- First bone of a robot hand's thumb and little finger, 35 mm from joint to joint, both axes along x.
- Datum: upper joint; the finger runs toward −z.
- Upper joint: a fork 9.6 wide inside, with a pressed 2.5 mm pin on which this bone turns up to 90°. A Ø12.6 × 3 idler turns on the same pin, in the middle.
- Lower joint: the fingertip's tongue, 9 wide, radius 6.5, turns up to 90° on a 2.5 × 16 pin that this bone holds.
- Two 0.5 mm tendons bend and straighten this bone at an effective radius of 5.75, with up to 128 N, and end in it.
- Two more come off the idler and run on to the tip, at x = ±2.3 there.
- A silicone sleeve, 12.6 × 12.4 inside, is stretched over it.
- 16 a year.

The bone packs a joint, two pulleys and a fork into 35 mm. Powder-printed PA12 gives all of it in one piece, and only the two pin holes are reamed: 2.58 mm where it turns, 2.43 mm where the pin is pressed in.

The tongue is 9 mm wide, 0.3 mm clear of the fork on each side. A 3.5 mm slot in its middle takes the idler. On each side of that, a 1.1 mm track of 5.5 mm radius takes one of the bone's own tendons, with about 0.8 mm of wall on either side.

Each tendon passes a 1 mm throat and is knotted in a 2.8 mm pocket. At 128 N the knot presses with 128 / 5.4 = 24 MPa. The pockets open sideways, under the skin.

Shallow grooves lead the tip's tendons past. The shaft is 13.2 × 13 mm, 0.6 mm more than the sleeve's inside, which makes the skin grip.

The part in FreeCAD (millimetres):

```python
"""Short segment."""

import FreeCAD as App
import Part
from FreeCAD import Vector

SEGMENT = {"long": 43, "short": 35}
JOINT_R = 6.5
TONGUE_W = 9
FINGER_W = 15.6
FINGER_PLAY = 0.3
PIN_SEAT = 2.43
PIN_BORE = 2.58
TRACK_X = 3.1
TIP_TRACK_X = 2.3
TRACK_W = 1.1
TRACK_R = 5.5
IDLER_W = 3
IDLER_PLAY = 0.25
THROAT_D, THROAT_Z, KNOT_D = 1, -6.3, 2.8  # a tendon ends behind its pulley: through a throat, and knotted in a pocket
SEGMENT_KNOT = (-3, (-3, -11.6))
BONE = (13.2, 13, 2.5)


def rod(d, a, b):
    """A round bar from point a to point b."""
    a, b = Vector(*a), Vector(*b)
    return Part.makeCylinder(d / 2, (b - a).Length, a, b - a)


def block(x0, x1, y0, y1, z0, z1):
    low = Vector(min(x0, x1), min(y0, y1), min(z0, z1))
    return Part.makeBox(abs(x1 - x0), abs(y1 - y0), abs(z1 - z0), low)


def tongue():
    """A flat tongue with a round end about the joint."""
    x = -TONGUE_W / 2
    left, right = Vector(x, -JOINT_R, 0), Vector(x, JOINT_R, 0)
    low_left, low_right = Vector(x, -JOINT_R, -10), Vector(x, JOINT_R, -10)
    profile = Part.Wire([
        Part.LineSegment(left, low_left).toShape(),
        Part.LineSegment(low_left, low_right).toShape(),
        Part.LineSegment(low_right, right).toShape(),
        Part.Arc(right, Vector(x, 0, JOINT_R), left).toShape(),
    ])
    return Part.Face(profile).extrude(Vector(TONGUE_W, 0, 0))


def bone(length):
    """The shaft, with its long edges rounded."""
    w, h, r = BONE
    shaft = block(-w / 2, w / 2, -h / 2, h / 2, -length, -JOINT_R - 2.5)
    upright = [e for e in shaft.Edges if e.BoundBox.ZLength > 1]
    return shaft.makeFillet(r, upright)


def tendon_tracks(x, anchor):
    """Two pulleys slit out of a tongue, one for each tendon; behind each a throat, and a pocket for the knot that opens to the side, under the skin."""
    (mouth, knot), tracks = anchor, []
    for side in (1, -1):
        a, b = side * (x - TRACK_W / 2), side * (x + TRACK_W / 2)
        tracks += [
            block(a, b, -9, 9, THROAT_Z, 9).cut(rod(2 * TRACK_R, (a, 0, 0), (b, 0, 0))),
            rod(THROAT_D, (side * x, mouth, THROAT_Z + 0.3), (side * x, *knot)),
            rod(KNOT_D, (side * (x - KNOT_D / 2), *knot), (side * 9, *knot)),
        ]
    return tracks


def finger_fork(z):
    """Round ears at that level, and what is cut from them."""
    gap = TONGUE_W / 2 + FINGER_PLAY
    return (rod(2 * JOINT_R + 1, (-FINGER_W / 2, 0, z), (FINGER_W / 2, 0, z)),
            [block(-gap, gap, -9, 9, z - 9, z + JOINT_R + 0.4), rod(PIN_SEAT, (-9, 0, z), (9, 0, z))])


def first_segment(length):
    (ears, fork_cuts), slot = finger_fork(-length), IDLER_W / 2 + IDLER_PLAY
    part = tongue().fuse([bone(length), ears]).removeSplitter()
    cuts = fork_cuts + tendon_tracks(TRACK_X, SEGMENT_KNOT)
    cuts += [rod(PIN_BORE, (-5, 0, 0), (5, 0, 0)), block(-slot, slot, -9, 9, -JOINT_R - 0.2, 9)]
    for tool in cuts:
        part = part.cut(tool)
    for way in (1, -1):  # grooves in which the tip's tendons run free, from the idler to their tracks
        y, shift = way * (TRACK_R - 0.6), -way * TIP_TRACK_X
        points = [Vector(-1, y, 0), Vector(1, y, 0), Vector(1 + shift, y, -length), Vector(-1 + shift, y, -length)]
        groove = Part.Face(Part.makePolygon(points + points[:1])).extrude(Vector(0, way * 9 - y, 0))
        part = part.cut(groove)
    return part.removeSplitter()


result = first_segment(SEGMENT["short"])
Part.show(result)
```
